At the rear of a robot's base, a level deck is held 57 mm above a steel bridge by one pillar on each side. Both plates are 4 mm thick and have a 6.6 mm hole for an M6 x 16 screw on the pillar's axis, one screw from below and one from above. Each pillar carries about 100 N steadily, three times that in a knock, and also keeps the deck from shifting sideways. The near side of a motor cable passes 11 mm from the axis. The place is dry and indoors, and the yearly need is 600.

Load hardly matters here: 300 N on the section round the thread, about 173 mm², is under 2 MPa. What counts is a square, broad face at each end and enough metal round the threads. Drawn 6061 bar of 16 mm gives a wall of 5 mm round an M6 thread and stays 3 mm clear of the cable.

The pillar is cut to 57 mm, faced, and tapped M6 at both ends. A 16 mm screw enters 12 mm after its plate, so the thread is 14 mm deep. With room for the tap and the drill's point, each hole ends about 17.5 mm in, and 22 mm of solid bar remains between them. The outer edges are chamfered by 0.5 mm so that no burr lifts the plates. Tapping raises a burr at the threads' mouths too, and the plates' 6.6 mm holes would leave it only 0.3 mm of room all round: both holes are countersunk to 7 mm across before they are tapped. The face round them is still 4 mm broad, and about 11 mm of each screw holds in the thread.

The model, in CadQuery:

```python
"""Deck pillar."""

import math
import cadquery as cq

PITCH = {2: 0.4, 3: 0.5, 4: 0.7, 5: 0.8, 6: 1, 8: 1.25}
PLATE = 4
CASTOR_H = 100
M6_THREAD = 14
DECK_Z = 161
SHELF_TOP = CASTOR_H + PLATE
PILLAR_D = 16


def tan(angle):
    return math.tan(math.radians(angle))


def turned(*points):
    """A solid of revolution about z, through (radius, z)."""
    return cq.Workplane("XZ").polyline(points).close().revolve(360, (0, 0, 0), (0, 1, 0))


def drill_depth(size, depth):
    return depth + 2 * PITCH[size]


def tapped(size, depth):
    """A blind tapped hole that runs down from z = 0, with its countersink, its pilot and the drill's point."""
    core, floor = (size - PITCH[size]) / 2, drill_depth(size, depth)
    return turned((0, 0), (size / 2 + BREAK, 0), (size / 2, -BREAK), (size / 2, -depth), (core, -depth), (core, -floor), (0, -floor - core / tan(59)))


PILLAR = (PILLAR_D, DECK_Z - SHELF_TOP, 6, M6_THREAD)  # diameter, length, thread at both ends, its depth
BREAK = 0.5  # chamfer on turned and milled edges, and at the threads' mouths


def tapped_rod(diameter, length, size, depth):
    hole = tapped(size, depth)
    return (
        cq.Workplane("XY")
        .circle(diameter / 2)
        .extrude(length)
        .edges("%CIRCLE")
        .chamfer(BREAK)
        .cut(hole.mirror("XY"))
        .cut(hole.translate((0, 0, length)))
    )


result = tapped_rod(*PILLAR)
```
